This plate closes the top of a welded steel pedestal and carries the foot of a 16 kg robot arm. Below it stand two U-shaped walls, 8 mm thick, which together form a 536 mm square with 20 mm outside corner radii. Measured from the centre, the foot bears on three pads between about 200 and 255 mm radius, centred at 0°, 120° and 240°. It is held by six M16 bolts on 238 mm radius, 8° to each side of those angles. A 12 mm round pin at 120° and a diamond pin with an 8 mm shank at 240°, both on 238 mm radius, locate it. An emergency stop tilts the foot with 11 kNm. We need 300 a year.

The worst tilt pulls on one pair of bolts against the other two pads, 355 mm away: 11,000 / 0.355 / 2 = 15.5 kN a bolt, or about 100 MPa in an M16. The threads go straight into the plate. At 20 mm it allows them up to 1.25 diameters of engagement, so no nuts are needed inside the closed pedestal.

S235 welds readily to the walls, and the outline repeats their 536 mm square and 20 mm corners. A 340 mm hole in the middle takes out 14 kg. It still leaves 60 mm of plate inside the threads and keeps clear of the pads.

Outline and large hole are laser-cut. The six threads and the two pin holes wait until the pedestal is welded, because welding would pull them out of place. The pin holes are reamed for a press fit.

CAD program (build123d, mm):

```python
"""Riser top."""

import math
from collections import namedtuple
from build123d import *

PX = (1, 0, 0)
PY = (0, 1, 0)
PZ = (0, 0, 1)
Flat = namedtuple("Flat", "name way level corners rise")  # all that stands up to rise over the floor is milled away
Bore = namedtuple("Bore", "name way level centre steps")  # steps of (diameter, depth), with a lead-in chamfer
Holes = namedtuple("Holes", "name way level points d depth kind sink fine", defaults=("drill", None, None))  # drill, ream, ream blind, tap or tap through; fine: a fine pitch
PITCH = {3: 0.5, 4: 0.7, 5: 0.8, 6: 1, 8: 1.25, 10: 1.5, 12: 1.75, 16: 2, 20: 2.5}
LEAD_IN = 0.5


def polar(r, angle, centre=(0, 0)):
    return centre[0] + r * math.cos(math.radians(angle)), centre[1] + r * math.sin(math.radians(angle))


def thirds(r, angles):
    return [polar(r, third + a) for third in (0, 120, 240) for a in angles]


def spot(way, level, u=0, v=0):
    point = [u, v]
    point.insert([abs(c) for c in way].index(1), level)
    return Vector(*point)


def facing(way, level, u=0, v=0):
    """A place on a face, with z along way."""
    return Location(Plane(spot(way, level, u, v), x_dir=PY if way[0] else PX, z_dir=way))


def pitch_of(holes):
    return holes.fine or PITCH.get(holes.d)


PEDESTAL_H = 120
FLOOR = Location()
PLATE_T = 20
RISER_W = 536
RISER_T = 8
RISER_BEND = 12
FOOT_BOLTS, FOOT_PINS = thirds(238, (-8, 8)), [polar(238, a) for a in (120, 240)]
FOOT_PIN_D = 12
DIAMOND_SHANK = 8
RISER_CUTS = [Holes("foot bolts", PZ, PEDESTAL_H, FOOT_BOLTS, 16, PLATE_T, "tap through"), Holes("round pin", PZ, PEDESTAL_H, FOOT_PINS[:1], FOOT_PIN_D, PLATE_T, "ream"),
              Holes("diamond pin", PZ, PEDESTAL_H, FOOT_PINS[1:], DIAMOND_SHANK, PLATE_T, "ream")]


def outline(way, level, corners):
    """A flat face. A list holds corners (u, v, fillet), or one circle; a tuple holds circles on a line, or in a closed round, which the face wraps."""
    at = lambda p: spot(way, level, p.X, p.Y)
    if len(corners) == 1:
        return Face(Wire.make_circle(corners[0][2], Plane(facing(way, level, *corners[0][:2]))))
    if isinstance(corners, tuple):
        circles, turns = list(corners[:-1] if corners[0] == corners[-1] else corners + corners[-2:0:-1]), []
        leave = [math.atan2(b[1] - a[1], b[0] - a[0]) - math.acos((a[2] - b[2]) / math.dist(a[:2], b[:2])) for a, b in zip(circles, circles[1:] + circles[:1])]
        for k, (u, v, r) in enumerate(circles):
            sweep = (leave[k] - leave[k - 1]) % math.tau
            turns.append([Vector(*polar(r, math.degrees(leave[k - 1] + f * sweep), (u, v))) for f in (0, 0.5, 1)])
    else:
        points, turns = [Vector(*c[:2]) for c in corners], []
        for k, p in enumerate(points):
            r = corners[k][2] if len(corners[k]) > 2 else 0
            a, b = (points[k - 1] - p).normalized(), (points[(k + 1) % len(points)] - p).normalized()
            half = math.radians(a.get_angle(b)) / 2
            if r > 0:
                turns.append([p + a * (r / math.tan(half)), p + (a + b).normalized() * (r / math.sin(half) - r), p + b * (r / math.tan(half))])
            else:
                turns.append([p - a * r, p - b * r] if r else [p])  # a negative fillet is a chamfer
    edges = []
    for turn, following in zip(turns, turns[1:] + turns[:1]):
        if len(turn) > 1:
            edges.append((Edge.make_three_point_arc if len(turn) == 3 else Edge.make_line)(*map(at, turn)))
        if (following[0] - turn[-1]).length > 1e-6:
            edges.append(Edge.make_line(at(turn[-1]), at(following[0])))
    face = Face(Wire(edges))
    return face if face.normal_at().dot(Vector(way)) > 0 else -face


def prism(way, start, end, corners, taper=0, mode=Mode.ADD):
    """An outline extruded from the coordinate start to end, narrowing by taper degrees."""
    toward = tuple(abs(c) * (1 if end > start else -1) for c in way)
    return extrude(outline(toward, start, corners), abs(end - start), dir=toward, taper=taper, mode=mode)


def turned(profile, at=FLOOR, mode=Mode.ADD):
    """A profile of (radius, z, fillet) revolved about the z axis of at."""
    return revolve(at * outline(PY, 0, profile), Axis(at), mode=mode)


def hole_profile(holes):
    r, depth = holes.d / 2, holes.depth
    mouth = [(holes.sink[0] / 2, 0), (holes.sink[0] / 2, -holes.sink[1]), (r, -holes.sink[1])] if holes.sink else [(r, 0)]
    if holes.kind not in ("tap", "ream blind"):
        return [(0, 0), *mouth, (r, -depth), (0, -depth)]
    core, drilled = (r - pitch_of(holes) / 2, depth + 3 * pitch_of(holes)) if holes.kind == "tap" else (r, depth + 2)
    return [(0, 0), *mouth, *[(r, -depth), (core, -depth)] * (core < r), (core, -drilled), (0, -drilled - core * math.tan(math.radians(20)))]


def bore_profile(bore):
    profile, top = [(0, 0)], 0
    for d, depth in bore.steps:
        profile += [(d / 2 + LEAD_IN, -top), (d / 2, -top - LEAD_IN), (d / 2, -depth)] if top < 30 else [(d / 2, -top), (d / 2, -depth)]
        top = depth
    return [*profile, (0, -top)]


def machine(cuts):
    """Takes flats, bores and holes out of the piece in hand."""
    for cut in cuts:
        slant, cut = cut if len(cut) == 2 else (FLOOR, cut)
        if isinstance(cut, Flat):
            prism(cut.way, cut.level, cut.level + sum(cut.way) * cut.rise, cut.corners, mode=Mode.SUBTRACT)
        elif isinstance(cut, Bore):
            turned(bore_profile(cut), facing(cut.way, cut.level, *cut.centre), Mode.SUBTRACT)
        else:
            hole = turned(hole_profile(cut), mode=Mode.PRIVATE)
            add([slant * facing(cut.way, cut.level, *p) * hole for p in cut.points], mode=Mode.SUBTRACT)


cuts = RISER_CUTS

with BuildPart() as p:
    with BuildSketch(Plane.XY.offset(PEDESTAL_H - PLATE_T)):
        RectangleRounded(RISER_W, RISER_W, RISER_BEND + RISER_T)
        Circle(170, mode=Mode.SUBTRACT)
    extrude(amount=PLATE_T)
    machine(cuts)

result = p.part
```
